It ends the outer half of a drone's folding side arm, and joins it to a hinge socket on the inner half. Needed: 600 a year.

Datum: the arm's axis, with lengths outward from the hinge pin. The upright pin stands 26 mm to one side.
- Socket: flat end face at 32 mm, 43 mm in diameter. A slot 18.1 mm high opens towards the pin; its floor is at −6.5 mm.
- Pin: 6 mm. Bush flanges leave 15 mm of height round it.
- A screwed collar, 45 mm inside with a 40.4 mm lip, pulls inward at 38 mm with 1.6 kN.
- Arm tube: carbon fibre, 40 mm outside, 36 mm inside, starting at 38 mm, with 3.3 mm holes underneath at 75 and 85 mm.
- The arm folds by 95° and must stop there.
- Full thrust is 150 N upward, 390 mm from the pin. The pin shouldn't carry it.
- A cable plug of 8.2 × 15.6 mm passes through, beside a 6 mm hose. The hose and the plug's two cables, 8 and 3 mm, stay in the bore.
- Outdoors, in spray mist.

The bending must go through the faces, and the pin should only guide. So the plug has a flange, 43 mm across and 6 mm thick, which the collar clamps on the socket. The eye's hole is 6.3 mm, loose enough for the faces to seat.

Behind the flange a 35.85 mm spigot runs 54 mm into the tube, for adhesive and two rivets. Its bore opens from 22 to 30 mm to save weight. Where the wall is thinnest, 46 mm from the pin, 150 N × 344 mm on 2,305 mm³ gives 22 MPa. The 22 mm bore passes the cable plug beside the hose.

A tongue 18 mm high reaches back to the pin and narrows to 15 mm between the bush flanges. Its heel meets the slot's floor at 95° and stops the fold.

The blank is sawn from a 6061-T6 extrusion that includes the tongue's rib. It is turned, then the tongue is milled. Last it is anodised all over, because bare aluminium would corrode against the carbon tube in spray mist.

CAD program (OpenSCAD, mm):

```openscad
// Side plug. Z runs outward along the arm's axis, from the pin; the upright pin lies along X here, on the +Y side.

$fn = 96;
eps = 0.01;

TUBE_D = 40;
PIN_Y = 26;
CORNER_FOLD = 145;
SIDE_FOLD = 95;
SPIGOT_D = 35.85;
HINGE_BORE = 30;
PLUG_BORE = 22;
LUG_H = 29.8;
FACE_Z = 32;
TONGUE_W = 18;
SLOT_FLOOR = 6.5;
TONGUE_D = 42;
EYE_R = 6.3;  // the eye is loose on the pin, so that the faces seat
EYE_HOLE = 6.3;
HEEL = 5.5;
EYE_W = 15;
EYE_TO = 9;
FLANGE_D = 43;  // the collar's lip draws this flange of the plug onto the nose
FLANGE_TO = 38;
PLUG_END = 92;
RIB_Y = 34;  // of the section that the plugs are cut from
RIVET_HOLE = 3.3;
PLUG_RIVETS_AT = [75, 85];

HEEL_R = norm([HEEL, SLOT_FLOOR]);
NECK_Z = HEEL_R * sin(CORNER_FOLD - atan2(SLOT_FLOOR, HEEL));  // the tongue's eye ends here

function about_pin(radius, angle) = [PIN_Y + radius * cos(angle), radius * sin(angle)];

// A turned solid, from (diameter, z) corners.
module turned(points) {
    rotate_extrude()
        polygon([for (p = points) [p[0] / 2, p[1]]]);
}

// A cylinder along X, reaching equally far to both sides.
module pin(d, reach, y, z) {
    translate([0, y, z])
        rotate([0, 90, 0])
            cylinder(d = d, h = 2 * reach, center = true);
}

// The tongue seen along the pin, as (y, z). Its heel meets the floor of the socket's slot at the end of the fold.
module tongue_side(fold) {
    heel = fold - atan2(SLOT_FLOOR, HEEL);
    leaves = heel - acos(EYE_R / HEEL_R);
    joins = -125;
    steps = 36;
    eye = [for (k = [0:steps]) about_pin(EYE_R, leaves + (joins - leaves) * k / steps)];
    end = about_pin(EYE_R, joins);
    inner = PLUG_BORE / 4;  // past the bore's edge

    polygon(concat(
        [
            [inner, FACE_Z + eps],
            [PIN_Y + 3, FACE_Z + eps],
            [PIN_Y + 3, NECK_Z],
            about_pin(HEEL_R, heel)
        ],
        eye,
        [[inner, end[1] + (end[0] - inner) * tan(35)]]
    ));
}

module tongue() {
    intersection() {
        turned([
            [0, -HEEL_R], [2 * RIB_Y, -HEEL_R], [2 * RIB_Y, NECK_Z],
            [TONGUE_D, NECK_Z], [TONGUE_D, FLANGE_TO], [0, FLANGE_TO]
        ]);
        rotate([90, 0, 90])
            linear_extrude(height = TONGUE_W, center = true)
                tongue_side(SIDE_FOLD);
    }
}

module plug_outside() {
    turned([
        [0, FACE_Z], [FLANGE_D, FACE_Z], [FLANGE_D, FLANGE_TO], [SPIGOT_D, FLANGE_TO],
        [SPIGOT_D, PLUG_END - 1], [SPIGOT_D - 2, PLUG_END], [0, PLUG_END]
    ]);
}

module plug_inside() {
    turned([
        [0, -HEEL_R - 1], [PLUG_BORE, -HEEL_R - 1], [PLUG_BORE, FLANGE_TO + 4],
        [HINGE_BORE, FLANGE_TO + 8], [HINGE_BORE, PLUG_END - 0.5],
        [HINGE_BORE + 1, PLUG_END], [HINGE_BORE + 1, PLUG_END + eps], [0, PLUG_END + eps]
    ]);
}

difference() {
    union() {
        tongue();
        plug_outside();
    }
    plug_inside();

    // room for the bushes' flanges
    for (side = [-1, 1])
        translate([side * (EYE_W + TONGUE_W) / 2, 0, (EYE_TO - HEEL_R) / 2])
            cube([TONGUE_W, 2 * RIB_Y, EYE_TO + HEEL_R], center = true);

    pin(EYE_HOLE, LUG_H, PIN_Y, 0);

    // through both walls: it serves either hand
    for (z = PLUG_RIVETS_AT)
        pin(RIVET_HOLE, TUBE_D, 0, z);
}
```
